- Forearm of a handling robot; 1,500 a year. Datum: centre of its rear mounting face, X forward, Y sideways, Z up, in mm.
- Rear: steel shaft with a 64 mm spigot, eight M8 threads on an 84 mm circle (20 and 63 degrees above and below the Y axis, on either side) and a 10 mm dowel at Z -40. The motors' leads come through a slot in it, 23 wide and 13 high, at Z 40.
- Front: a wrist swings about a crosswise axis at X 498. It is 118 wide at its bearings and 128 wide between 68 and 104 mm from the axis.
- The wrist hangs between a bearing carrier (-Y) and a reducer (+Y). Each has an 86 mm pilot, a 102 mm flange and M4 screws on a 94 mm circle: twelve on the reducer, ten on the carrier, which leaves a gap for each run of the belt.
- Two motors, 60 mm square and 115 mm long, lie crosswise at Z 73: at X 176 with its belt on +Y, at X 100 with its belt on -Y.
- A 32 mm hose runs from the shaft's bore to the wrist.
- Loads: 800 N m bending and 100 N m twist at the rear.
- Coolant splash.

Mass out here loads every joint behind it, so the forearm is aluminium A356, gravity die cast and ordered in temper T6. Sand cores form the fork and the motor room.

The motors sit in a closed hump, and the hose runs beneath them along a tunnel that is open below. At mid-length the tunnel is only 19 mm deep, so the hose hangs out under the arm there. Each belt has a shallow room in the arm's outer flank, with a milled rim for a cover.

In front, two cheeks hold the wrist from both sides. They are milled to 1 mm from its bearing faces and 1.5 mm from its wider head. Left as cast, these gaps would have to be larger and the arm wider.

At the rear, 800 N m puts about 5 kN on the most loaded M8 screw. The motor room covers the top two screws, so they go in through a window in the tunnel's roof and are driven through two threaded holes further forward, which are plugged afterwards.

CAD program (CadQuery, mm):

```python
"""Upper arm. X 0 lies 297 mm behind the rear mounting face (FORK_ROOT); Y and Z are as in the brief."""

import math
import cadquery as cq

DRAFT = 1.5
STOCK = 3  # on the faces of castings that are machined
LEAD = 0.5  # lead-in chamfer
TIGHT = 0.02  # press fit of the dowel
PITCH = {3: 0.5, 4: 0.7, 5: 0.8, 6: 1, 8: 1.25, 10: 1.5, 16: 2, 20: 2.5}
CLEAR = {3: 3.4, 4: 4.5, 5: 5.5, 6: 6.6, 8: 9, 10: 11, 16: 18}
AXES = {"X": cq.Vector(1, 0, 0), "Y": cq.Vector(0, 1, 0), "Z": cq.Vector(0, 0, 1)}


def corners(points, r=0):
    """A polygon (u, v[, r]) with its corners rounded."""
    if sum(a[0] * b[1] - a[1] * b[0] for a, b in zip(points, points[1:] + points[:1])) < 0:
        points = points[::-1]
    circles = []
    for before, p, after in zip(points[-1:] + points[:-1], points, points[1:] + points[:1]):
        here = cq.Vector(*p[:2])
        a, b = (here - cq.Vector(*before[:2])).normalized(), (cq.Vector(*after[:2]) - here).normalized()
        radius = math.copysign(p[2] if len(p) > 2 else r, a.cross(b).z)
        centre = here + cq.Vector(-a.y - b.y, a.x + b.x) * (radius / (1 + a.dot(b)))
        circles.append((centre.x, centre.y, radius))
    return circles


def rect(u0, u1, v0, v1, r=0):
    return corners([(u0, v0), (u1, v0), (u1, v1), (u0, v1)], r)


def oblong(width, height, r=0, at=(0, 0)):
    return rect(at[0] - width / 2, at[0] + width / 2, at[1] - height / 2, at[1] + height / 2, r)


def disc(d, at=(0, 0)):
    return [(*at, d / 2)]


def inset(outline, by):
    return [(u, v, r - by) for u, v, r in outline]


def polar(r, angle, at=(0, 0)):
    return at[0] + r * math.cos(math.radians(angle)), at[1] + r * math.sin(math.radians(angle))


def moved(items, at, angle=0):
    """Spots or an outline, turned and then shifted."""
    return [(*polar(v, angle + 90, polar(u, angle, at)), *rest) for u, v, *rest in items]


def ring(d, count, start=0, at=(0, 0)):
    return [polar(d / 2, start + 360 * k / count, at) for k in range(count)]


def grid(width, height, at=(0, 0)):
    return [(at[0] + i * width / 2, at[1] + j * height / 2) for i, j in ((-1, -1), (1, -1), (1, 1), (-1, 1))]


def bearings_of(outline):
    """For each circle, the angles at which the outline meets it and leaves it."""
    leave = [math.degrees(math.atan2(b[1] - a[1], b[0] - a[0]) - math.acos((a[2] - b[2]) / math.dist(a[:2], b[:2])))
             for a, b in zip(outline, outline[1:] + outline[:1])]
    return [(a, a + (b - a) % 360 if c[2] > 0 else a - (a - b) % 360) for c, a, b in zip(outline, leave[-1:] + leave[:-1], leave)]


def arcs_of(outline):
    """The start, middle and end of each arc of an outline."""
    return [[polar(r, t, (u, v)) for t in (a, (a + b) / 2, b)] for (u, v, r), (a, b) in zip(outline, bearings_of(outline))]


def draw(workplane, outline):
    """The closed wire of an outline, on a workplane."""
    if len(outline) == 1:
        u, v, r = outline[0]
        return workplane.moveTo(u, v).circle(r)
    arcs = arcs_of(outline)
    wire = workplane.moveTo(*arcs[0][0])
    for arc, following in zip(arcs, arcs[1:] + arcs[:1]):
        if math.dist(arc[0], arc[2]) > 1e-6:
            wire = wire.threePointArc(arc[1], arc[2])
        wire = wire.lineTo(*following[0])
    return wire.close()


def on_rim(outline, spots):
    """The points of an outline that lie nearest to the spots."""
    arcs, bearings = arcs_of(outline), bearings_of(outline)
    points = []
    for x, y in spots:
        near = []
        for (u, v, r), (a, b), arc, following in zip(outline, bearings, arcs, arcs[1:] + arcs[:1]):
            s = math.copysign(1, r)
            t = math.degrees(math.atan2(s * (y - v), s * (x - u)))
            if (s * (t - a)) % 360 <= s * (b - a):
                near.append(polar(r, t, (u, v)))
            p, q = arc[2], following[0]
            k = ((x - p[0]) * (q[0] - p[0]) + (y - p[1]) * (q[1] - p[1])) / math.dist(p, q) ** 2
            k = min(max(k, 0), 1)
            near.append((p[0] + k * (q[0] - p[0]), p[1] + k * (q[1] - p[1])))
        best = min(near, key=lambda point: math.dist(point, (x, y)))
        points.append((round(best[0], 1), round(best[1], 1)))
    return points


def across(axis, level):
    return cq.Workplane({"X": "YZ", "Y": "XZ", "Z": "XY"}[axis], origin=(AXES[axis] * level).toTuple())


def sign(side):
    return 1 if side[0] == "+" else -1


def pad(outline, axis, start, end):
    # the normal of XZ is -Y
    return draw(across(axis, start), outline).extrude(start - end if axis == "Y" else end - start)


def taper(outline, axis, start, end, edge=0, draft=DRAFT):
    """A pad that narrows by its draft from start to end, where its edge is rounded."""
    top = inset(outline, abs(end - start) * math.tan(math.radians(draft)))
    wires = [draw(across(axis, start), outline).val(), draw(across(axis, end), top).val()]
    body = cq.Workplane(obj=cq.Solid.makeLoft(wires, True))
    if edge:
        body = body.faces((">" if end > start else "<") + axis).edges().fillet(edge)
    return body


def spin(profile, side, level=0, at=(0, 0)):
    """Revolves (diameter, height[, corner radius]) about an axis that points toward side."""
    face = across(side[1], level).plane
    out = AXES[side[1]] * sign(side)
    half = cq.Workplane(cq.Plane(face.toWorldCoords(at), face.xDir, face.xDir.cross(out)))
    return draw(half, corners([(d / 2, *rest) for d, *rest in profile])).revolve(360, (0, 0), (0, 1))


def flat(side, level, outline, height=STOCK + 1):
    """A milled face: all that stands over the level inside the outline is taken off."""
    return pad(outline, side[1], level, level + sign(side) * height)


def bore(side, level, at, steps, leads=1):
    """A stepped bore: (diameter, depth) from its mouth, with a lead-in on the first steps."""
    profile, top = [(0, 0)], 0
    for k, (d, depth) in enumerate(steps):
        profile += [(d + 2 * LEAD, -top), (d, -top - LEAD)] if k < leads else [(d, -top)]
        profile.append((d, -depth))
        top = depth
    return spin(profile + [(0, -top)], side, level, at)


def holes(side, level, spots, d, depth, kind="drill", sink=()):
    """Drilled, tapped ("tap" blind, "thread" through) or reamed holes; sink is a spot face (diameter, height) over the level."""
    drill = {"drill": d, "ream": round(d - 0.2, 1)}.get(kind) or round(d - PITCH[d] + 0.01, 1)
    drilled = depth + (3 * PITCH[d] if kind == "tap" else 1 if kind == "ream" else 0)
    profile = [(0, sink[1]), sink, (sink[0], 0)] if sink else [(0, 0)]
    profile += [(d, 0), (d, -depth)]
    if drilled > depth:
        profile += [(drill, -depth), (drill, -drilled)]
    profile.append((0, -drilled - drill / 2 * math.tan(math.radians(20))))
    return cq.Workplane().newObject([spin(profile, side, level, spot).val() for spot in spots])


def zero_mark(side, level, spot):
    """One of two drilled dots that face each other across a joint at its zero"""
    return holes(side, level, [spot], 2.5, 1.5)


def machine(body, *features):
    return body.cut(cq.Workplane().newObject([tool for feature in features for tool in feature.vals()]))


UPPER_LENGTH = 795
WRIST_AT = (UPPER_LENGTH, 0)
PASSAGE = 50
ROLL_CIRCLE = 80
CHEEK_CIRCLE, CHEEK_BORE, CHEEK_FLANGE = 94, 86, 102
FORK_ROOT = 297
ROLL_SPIGOT = 64
ROOT_SPOTS = [polar(42, half + angle) for half in (0, 180) for angle in (63, 117, 20, 160)]
LEAD_WAY, ROLL_DOWEL = [(y, ROLL_CIRCLE / 2, 6.5) for y in (-5, 5)], (0, -ROLL_CIRCLE / 2)
FORK = [(799, 0, 58), (500, -31, 150), (357, 94, 25), (317, 67, 16), (321, 0, 20), (372, 12, 30), (485, -190, -198)]
NEAR_FACE = -77
FAR_FACE = 82
NEAR_FLOOR = -70
FAR_FLOOR = 72
FORK_GAP, CHEEK_BOSS, TUNNEL_TOP, ROOT_LAND = 65.5, 60, 27, 315
ROOT_SILL = ROOT_LAND + 10  # the top two root screws seat here, so that the hatch has a land behind its window too
CHEEK_TRACK, CHEEK_STOCK = (136, 208), 2  # the cheeks are faced on their bosses, and between these diameters, where the wrist's head passes
CHEEK_RUN_OUT = rect(680, 720, -FORK_GAP, FORK_GAP, 10)
BELT_ROOM = inset(FORK, 11)
MOTOR_ROOM = corners([(312, 33), (562, 33), (562, 102), (515, 113, 100), (350, 113, 15), (312, 80)], 6)
BELT_PITCH = 5
PULLEY_TEETH = 28
BEND_BELT = 800
FLANGE_BELT = 930
MOTOR_RISE = 73
MOTOR_TEETH = {BEND_BELT: PULLEY_TEETH, FLANGE_BELT: 20}


def tip_d(teeth):
    return round(teeth * BELT_PITCH / math.pi - 1.14, 1)


def span(belt):
    straight = (belt - (PULLEY_TEETH + MOTOR_TEETH[belt]) * BELT_PITCH / 2) / 2
    return straight - (tip_d(PULLEY_TEETH) - tip_d(MOTOR_TEETH[belt])) ** 2 / (8 * straight)


def heading(belt):
    return 180 - math.degrees(math.asin(MOTOR_RISE / span(belt)))


BEND_MOTOR_AT, FLANGE_MOTOR_AT = (polar(span(belt), heading(belt), WRIST_AT) for belt in (BEND_BELT, FLANGE_BELT))
PLATE_SLOTS = grid(82, 40)
FLANGE_MOTOR_LEVEL, BEND_MOTOR_LEVEL = -60, 70
ROOT_HATCH_LEVEL, ROOT_WINDOW_LEVEL, ROOT_ACCESS_LEVEL = TUNNEL_TOP + 1, 47, 569
NEAR_SEAT, FAR_SEAT = flat("-Y", NEAR_FACE, inset(FORK, -3)), flat("+Y", FAR_FACE, inset(FORK, -3))
FLANGE_MOTOR_SEAT = flat("-Y", FLANGE_MOTOR_LEVEL, oblong(104, 66, 8, FLANGE_MOTOR_AT), 18)
BEND_MOTOR_SEAT = flat("+Y", BEND_MOTOR_LEVEL, oblong(104, 66, 8, BEND_MOTOR_AT), 13)
ROOT_SEAT = flat("-X", FORK_ROOT, disc(158), 5)
ROOT_SCREW_SEAT = flat("+X", ROOT_LAND, rect(-48, 48, -50, TUNNEL_TOP), 2)
ROOT_HATCH_SEAT = flat("-Z", ROOT_HATCH_LEVEL, rect(ROOT_LAND, 392, -57.8, 57.8, 10.2), 4)
ROOT_WINDOW = flat("-Z", ROOT_WINDOW_LEVEL, rect(ROOT_SILL, 378, -38, 38, 10.2), 19)
ROOT_HATCH_TAPS = holes("-Z", ROOT_HATCH_LEVEL, grid(54, 92, (356, 0)), 4, 6, "thread")
ROOT_ACCESS = holes("+X", ROOT_ACCESS_LEVEL, ROOT_SPOTS[:2], 10, 16, "thread")
FORK_MARKS = [zero_mark("-Z", -76, (FORK_ROOT + 6, 0)), zero_mark("+X", 857.5, (-71, 0))]
TRUNNION_BORE = bore("-Y", NEAR_FACE, WRIST_AT, [(CHEEK_FLANGE + 1, 9), (CHEEK_BORE, 19)], 2)
BEND_UNIT_BORE = bore("+Y", FAR_FACE, WRIST_AT, [(CHEEK_FLANGE + 1, 14), (CHEEK_BORE, 24)], 2)
ROOT_BORE = bore("-X", FORK_ROOT, (0, 0), [(ROLL_SPIGOT, 5), (PASSAGE, 21)], 2)
TRUNNION_TURN = round(heading(FLANGE_BELT))
TRUNNION_SPOTS = [spot for k, spot in enumerate(ring(CHEEK_CIRCLE, 12, TRUNNION_TURN)) if k not in (1, 11)]
TRUNNION_TAPS = holes("-Y", -68, moved(TRUNNION_SPOTS, WRIST_AT), 4, 9 + CHEEK_STOCK, "thread")
BEND_UNIT_TAPS = holes("+Y", 68, ring(CHEEK_CIRCLE, 12, 0, WRIST_AT), 4, 9 + CHEEK_STOCK, "thread")
COVER_SPOTS = on_rim(inset(FORK, 6), [(335, 100), (432, 113), (530, 108), (610, 92), (690, 73), (755, 60), (850, 5), (841, -32), (745, -40), (655, -20), (563, 3), (473, 14), (385, -12), (305, 20)])
NEAR_TAPS, FAR_TAPS = holes("-Y", NEAR_FACE, COVER_SPOTS, 4, 7.5, "tap"), holes("+Y", FAR_FACE, COVER_SPOTS, 4, 8.5, "tap")
FLANGE_PLATE_TAPS = holes("-Y", FLANGE_MOTOR_LEVEL, moved(PLATE_SLOTS, FLANGE_MOTOR_AT), 4, 8, "thread")
BEND_PLATE_TAPS = holes("+Y", BEND_MOTOR_LEVEL, moved(PLATE_SLOTS, BEND_MOTOR_AT), 4, 8, "thread")
CREST_TAPS = holes("+Z", 94, [(627, -60), (627, 66)], 6, 10, "tap", (16, 5))
ROOT_DEPTH = ROOT_SILL + 1 - FORK_ROOT
ROOT_HOLES = holes("-X", FORK_ROOT, ROOT_SPOTS, CLEAR[8], ROOT_DEPTH)
ROOT_LEAD_WAY = flat("-X", ROOT_SILL + 1, LEAD_WAY, ROOT_DEPTH)
ROOT_DOWEL = holes("-X", FORK_ROOT, [ROLL_DOWEL], 10 - TIGHT, 12, "ream")


def upper_arm_skin():
    skin = spin([(0, FORK_ROOT - 4), (152, FORK_ROOT - 2), (152, 400), (0, 400)], "+X")
    for y in (-90, 90):
        skin = skin.cut(taper(corners([(300, -95), (420, -95), (420, 12)], 4), "Y", y, 0))
    for face, floor in ((NEAR_FACE - STOCK, NEAR_FLOOR), (FAR_FACE + STOCK, FAR_FLOOR)):
        skin = skin.union(taper(inset(FORK, -1.7), "Y", 0, face, draft=1.2))
        skin = skin.cut(taper(BELT_ROOM, "Y", face, floor, 2, 3))
    return skin


def fork_gap():
    """The tunnel for the tool lines under the motors, the arch, and the gap between the cheeks."""
    arch = corners([(-FORK_GAP, -60), (FORK_GAP, -60), (FORK_GAP, 78, 20), (35, 100, 40), (-35, 100, 40), (-FORK_GAP, 78, 20)])
    slope = cq.Vector(1, 0, -math.tan(math.radians(12))).normalized()
    gap = (
        pad(rect(-58, 58, -100, TUNNEL_TOP, 3), "X", ROOT_LAND - 2, 580)
        .union(cq.Solid.extrudeLinear(draw(across("X", ROOT_ACCESS_LEVEL), arch).val(), [], slope * 310))
        .union(pad(corners([(603, -42, 35), (696, -FORK_GAP, 60), (880, -FORK_GAP), (880, FORK_GAP), (696, FORK_GAP, 60), (603, 42, 35)]), "Z", -90, 130))
    )
    for s in (1, -1):
        boss, track, (inner, outer) = s * (CHEEK_BOSS - CHEEK_STOCK), s * (FORK_GAP - CHEEK_STOCK), CHEEK_TRACK
        gap = gap.cut(spin([(0, boss), (105, boss), (110, s * 70), (0, s * 70)], "+Y", at=WRIST_AT))
        gap = gap.cut(
            spin([(inner + 2, track), (outer - 2, track), (outer, s * 70), (inner, s * 70)], "+Y", at=WRIST_AT)
            .intersect(pad(inset(FORK, -3), "Y", -70, 70))
        )
    return gap.cut(pad(corners([(-47.5, -48, 34), (47.5, -48, 34), (47.5, 30), (-47.5, 30)]), "X", ROOT_LAND - 3, ROOT_LAND + 1.5))


def motor_room():
    # Holds both motors; each has a window on its belt's side and a hand hole for its plugs on the other
    return (
        pad(MOTOR_ROOM, "Y", -63, 62)
        .cut(pad(rect(340, 454, 20, 130), "Y", -70, -52))
        .cut(pad(rect(-28, 28, 20, ROOT_WINDOW_LEVEL - 1, 4), "X", FORK_ROOT, ROOT_SILL + 1.5))
        .union(pad(oblong(68, 63, 4, FLANGE_MOTOR_AT), "Y", -90, -40))
        .union(pad(oblong(68, 63, 4, BEND_MOTOR_AT), "Y", 50, 95))
        .union(pad(rect(495, 552, 50, 96, 8), "Y", -90, -40))
        .union(pad(corners([(316, 48), (376, 48), (376, 98), (343, 98), (316, 71)], 5), "Y", 50, 95))
    )


arm = upper_arm_skin().cut(fork_gap()).cut(motor_room())
arm = machine(arm, NEAR_SEAT, FAR_SEAT, FLANGE_MOTOR_SEAT, BEND_MOTOR_SEAT, ROOT_SEAT, ROOT_SCREW_SEAT, TRUNNION_BORE, BEND_UNIT_BORE, ROOT_BORE)
arm = machine(arm, ROOT_HATCH_SEAT, ROOT_WINDOW, ROOT_HATCH_TAPS, ROOT_ACCESS, *FORK_MARKS)
arm = (
    arm.cut(pad(disc(CHEEK_TRACK[0], WRIST_AT), "Y", -CHEEK_BOSS, CHEEK_BOSS))
    .cut(spin([(d, s * FORK_GAP) for d, s in zip(CHEEK_TRACK + CHEEK_TRACK[::-1], (1, 1, -1, -1))], "+Y", at=WRIST_AT))
    .cut(pad(CHEEK_RUN_OUT, "Z", -90, 130))
)
arm = machine(arm, TRUNNION_TAPS, BEND_UNIT_TAPS, NEAR_TAPS, FAR_TAPS, FLANGE_PLATE_TAPS, BEND_PLATE_TAPS, ROOT_HOLES, ROOT_LEAD_WAY, ROOT_DOWEL, CREST_TAPS)

result = arm
```
